A drone's motor tube folds sideways about an upright pin. This part joins tube to pin and completes the lock's thread. Datum: the pin's axis at the tube's mid-height; distances run out along the tube.

- **Tube:** carbon, 40 mm outside and 37 mm inside, its axis 23 mm beside the pin. It starts at 5.9 mm on the pin's side and is mitred back to 18.1 mm on the other; the motor's 8 mm lead runs out of this end. On the pin's side it has 3.4 mm holes at 17 and 44 mm, with M3 threads behind them.
- **Pin:** 6 mm, in two flanged bushes, 8 mm outside and 10 mm long with a 1 mm flange. The fork's ears are 44.2 mm apart inside.
- **Lock:** the fork's cradle starts at 7 mm and carries 208° of a right-hand thread: 50 × 6 mm, 60° thread angle, root 46.4 mm, a crest at 15 mm on the pin's side. From 46 to 60 mm it tapers from 46.1 to 42.7 mm. A nut runs over everything.

Full thrust bends the joint with 85 N·m. Outdoor use, 24,000 a year.

At 24,000 a year a thread, an eye and a saddle in one piece call for moulding, and the load calls for PA6-GF30.

The shell covers 150° of the tube. With the cradle's 208° that closes the circle, with a gap of 0.8° at each edge. Being less than a half circle, its thread draws from the mould without unscrewing. The taper continues the cradle's, so the nut squeezes both alike.

The shell's inside is 40.1 mm, for a bond to the tube. Two countersunk M3 screws at 17 and 44 mm back up the glue.

The eye is 14 mm across and 42 mm high, so the bush flanges just fill the space between the ears. If the pin took the whole 85 N·m, bushes 33 mm apart at their middles would press with 2.6 kN, or 36 MPa over 8 × 9 mm. Cradle and nut take part of that. A full-height web ties the eye to the shell. Level with the pin its outer face reaches 7.4 mm, just past the shell's start. At 7.3 mm web and shell would part 21.6 mm from the tube's axis and leave a slit 1.4 mm deep and under 0.05 mm wide, which no mould can form and from which a crack would start.

The part in CadQuery (millimetres):

```python
"""Hinge lug. The origin lies on the tube's axis, beside the pin: x runs out along the tube, and the pin stands upright at y = 23."""

import math
import cadquery as cq

TUBE_D = 40
TUBE_BORE = 37
PIN_OFFSET = 23
FORK_FACE = 7
CRADLE_END = 60
CRADLE_LIP = 6
LUG_ARC = 150
EYE_R, EYE_HALF = 7, 21
BUSH_SEAT = 7.91
LUG_SCREWS, LUG_SCREW_T = (17, 44), 22.8
LOCK_PITCH = 6
LOCK_CREST = 25
LOCK_ROOT = 23.2
LOCK_START, LOCK_TURNS, LOCK_FLAT = 15, 4, 1.8
CONE_START = 46
CONE_SLOPE = 0.12


def tan(angle):
    return math.tan(math.radians(angle))


def vee(r_tip, r_base, flat, flank=30):
    half = flat / 2 + abs(r_base - r_tip) * tan(flank)
    return [(r_tip, -flat / 2), (r_base, -half), (r_base, half), (r_tip, flat / 2)]


def teeth(r_tip, r_base, flat, pitch, turns, flank=30):
    """The section of several turns of a thread, with the roots between them."""
    tip, base, other_base, other_tip = vee(r_tip, r_base, flat, flank)
    return [(r, h + k * pitch) for k in range(turns) for r, h in (base, tip, other_tip, other_base)]


def cone_at(s):
    return LOCK_ROOT - 0.15 - (s - CONE_START) * CONE_SLOPE


def lock_stub(start, arc):
    """An arc of the threaded stub along x: the fork's cradle and the hinge lug each have their share of it."""
    turns = teeth(LOCK_CREST, LOCK_ROOT, LOCK_FLAT, LOCK_PITCH, LOCK_TURNS)
    section = [(LOCK_ROOT, -20), *turns, (LOCK_ROOT, 40), (TUBE_D / 2 - 2, 40), (TUBE_D / 2 - 2, -20)]
    z = LOCK_START + LOCK_PITCH * start / 360
    path = cq.Wire.makeHelix(LOCK_PITCH, LOCK_PITCH * arc / 360, LOCK_ROOT, center=cq.Vector(0, 0, z))
    thread = (
        cq.Workplane("XZ", origin=(0, 0, z))
        .polyline(section).close()
        .sweep(path, isFrenet=True)
        .intersect(
            cq.Workplane("XY", origin=(0, 0, FORK_FACE - 2))
            .rect(60, 60)
            .extrude(CONE_START - FORK_FACE + 2)
        )
    )
    cone = (
        cq.Workplane("XZ")
        .polyline([
            (TUBE_D / 2 - 1, CONE_START),
            (cone_at(CONE_START), CONE_START),
            (cone_at(CRADLE_END), CRADLE_END),
            (TUBE_D / 2 - 1, CRADLE_END),
        ])
        .close()
        .revolve(arc, (0, 0), (0, 1))
    )
    stub = thread.union(cone).rotate((0, 0, 0), (0, 0, 1), start)
    return cq.Workplane(obj=stub.val().moved(cq.Location(cq.Plane.named("YZ"))))


def lug_countersink(s):
    return (
        cq.Workplane("XY", origin=(s, LUG_SCREW_T, 0))
        .polyline([(0, -5), (1.7, -5), (1.7, -1.66), (3.36, 0), (3.45, 4), (0, 4)])
        .close()
        .revolve(360, (0, 0), (0, 1))
    )


def make_hinge_lug():
    edge, start = CRADLE_LIP + 0.4, FORK_FACE + 0.3
    lug = lock_stub(-LUG_ARC / 2, LUG_ARC).intersect(
        cq.Workplane("XY")
        .polyline([(start - 0.3, 0), (80, 0), (80, 40), (start + 0.3, 40)])
        .close()
        .extrude(30, both=True)
    )
    # Eye and web, which overlaps the shell's start up to the pin's level, so that no slit is left
    eye = cq.Workplane("XY").center(0, PIN_OFFSET).circle(EYE_R).extrude(EYE_HALF, both=True)
    web = (
        cq.Workplane("XY")
        .polyline([
            (1.5, PIN_OFFSET - 5),
            (2.5, edge),
            (start + 0.3, edge),
            (start + 0.1, PIN_OFFSET),
            (0, PIN_OFFSET),
        ])
        .close()
        .extrude(EYE_HALF, both=True)
    )
    lug = lug.union(eye).union(web)
    lug = lug.cut(cq.Workplane("YZ", origin=(5.5, 0, 0)).circle((TUBE_D + 0.1) / 2).extrude(64.5))
    lug = lug.cut(cq.Workplane("YZ", origin=(-10, 0, 0)).circle((TUBE_BORE - 3) / 2).extrude(16))
    lug = lug.cut(cq.Workplane("XY").center(0, PIN_OFFSET).circle(BUSH_SEAT / 2).extrude(EYE_HALF, both=True))
    for s in LUG_SCREWS:
        lug = lug.cut(lug_countersink(s))
    return lug


result = make_hinge_lug()
```
